A glass trap bottle in the vacuum line hangs beside the column of a rotary evaporator, rides up and down with its hood, and must lift out upward without tools. From the lower of two M4 screw points, 16 mm apart vertically on the hood's flat rear face, the bottle's axis is 58.5 mm to the side and 32 mm forward, and the hood's edge is 9 mm away on that side; the bottle is 58 mm across up to a shoulder 23 mm above that screw, where it widens to 60.4 mm. Full, it weighs about 3 N (0.15 kg of glass, estimated, and 0.14 L of liquid), acetone and ethanol may run down it, and 3,000 holders are needed a year.

The bottle already has a shoulder, so a ring below it is enough: the bottle drops in from above and rests on the rim. No clip or floor is needed.

Acetal stands acetone and ethanol and moulds well in thin sections. Ring and arm are one moulding, drawn along the bottle's axis. The bore's draft narrows it upward, from 59 to 58.4 mm, so it is closest to the glass just under the shoulder, which overlaps the rim by 1 mm. The ring's wall is about 2 mm, and 30 mm of height keeps the bottle upright. Its outer side has a gap at most 32 mm wide, too narrow for the bottle to slip out.

The arm runs round the hood's edge to a flat foot on the rear face. It is only 3 mm thick but stands 30 mm high, so the weight bends it on edge: 3 x 58.5 / (3 x 30² / 6) = 0.4 MPa, or 0.5 MPa where the screw holes weaken it. The bottle also hangs 32 mm forward of the foot and twists it: 3 x 3 x 32 / (30 x 3²) = 1.1 MPa. Acetal yields at about 65 MPa, so both are slight. Its root at the ring is rounded to 1.5 mm. The two 4.5 mm screw holes cross the pull and are drilled.

The model, in CadQuery:

```python
"""Bottle holder, upright, with y to the rear.

The origin is on the column's centre line, at its front face and level with the
holder's underside; the lower screw point is at (-56, 72, 7). HOLDER_Z and the
screws' heights are measured from the floor.
"""

from math import radians, tan
import cadquery as cq

COVE = 1.5
COLUMN_D = 72
HOLDER_SCREWS = [(-56, 269), (-56, 285)]
BOTTLE_AT = (-114.5, 40)
BOTTLE_R = 29
HOLDER_Z, HOLDER_H, HOLDER_T = 262, 30, 3


def rod(d, z0, z1, at=(0, 0), draft=0):
    """A round pin from z0 up to z1, which narrows by draft on its way."""
    r, length = d / 2, z1 - z0
    return cq.Workplane(obj=cq.Solid.makeCone(r, r - length * tan(radians(draft)), length, cq.Vector(*at, z0)))


x, y = BOTTLE_AT

# The mouth narrows downwards from the top
shrink = 2 * HOLDER_H * tan(radians(3.2))
HOLDER_MOUTH = (
    cq.Workplane("XY", origin=(x - BOTTLE_R, y, 0))
    .rect(20 - shrink, 32 - shrink)
    .workplane(offset=HOLDER_H)
    .rect(20, 32)
    .loft(ruled=True)
)

HOLDER_HOLES = (
    cq.Workplane("XZ", origin=(0, COLUMN_D + HOLDER_T + 1, 0))
    .pushPoints([(sx, sz - HOLDER_Z) for sx, sz in HOLDER_SCREWS])
    .circle(4.5 / 2)
    .extrude(5)
)

inner_bend = (-66.5, COLUMN_D)
outer_bend = (-67.8, COLUMN_D + HOLDER_T)
outline = [
    (x + 20, y + 12),
    inner_bend,
    (-48, COLUMN_D),
    (-48, COLUMN_D + HOLDER_T),
    outer_bend,
    (x + 18, y + 14.3),
]
profile = (
    cq.Sketch()
    .polygon([*outline, outline[0]])
    .vertices(cq.selectors.NearestToPointSelector((*inner_bend, 0)))
    .fillet(4)
    .reset()
    .vertices(cq.selectors.NearestToPointSelector((*outer_bend, 0)))
    .fillet(4 + HOLDER_T)
    .reset()
)

# Drawn out a little too tall, then trimmed level with the ring
bracket = (
    cq.Workplane("XY")
    .placeSketch(profile)
    .extrude(HOLDER_H + 1, taper=0.5)
    .intersect(cq.Workplane("XY").box(400, 400, HOLDER_H, centered=(True, True, False)))
)

result = (
    rod(2 * BOTTLE_R + 5, 0, HOLDER_H, BOTTLE_AT, 0.6)
    .union(bracket)
    # the two upright edges where the bracket meets the ring
    .edges(cq.selectors.BoxSelector((x + 22, y + 14, 10), (x + 30, y + 22, 20)))
    .fillet(COVE)
    .cut(rod(2 * BOTTLE_R + 1, 0, HOLDER_H, BOTTLE_AT, 0.6))
    .cut(HOLDER_MOUTH)
    .cut(HOLDER_HOLES)
)
```
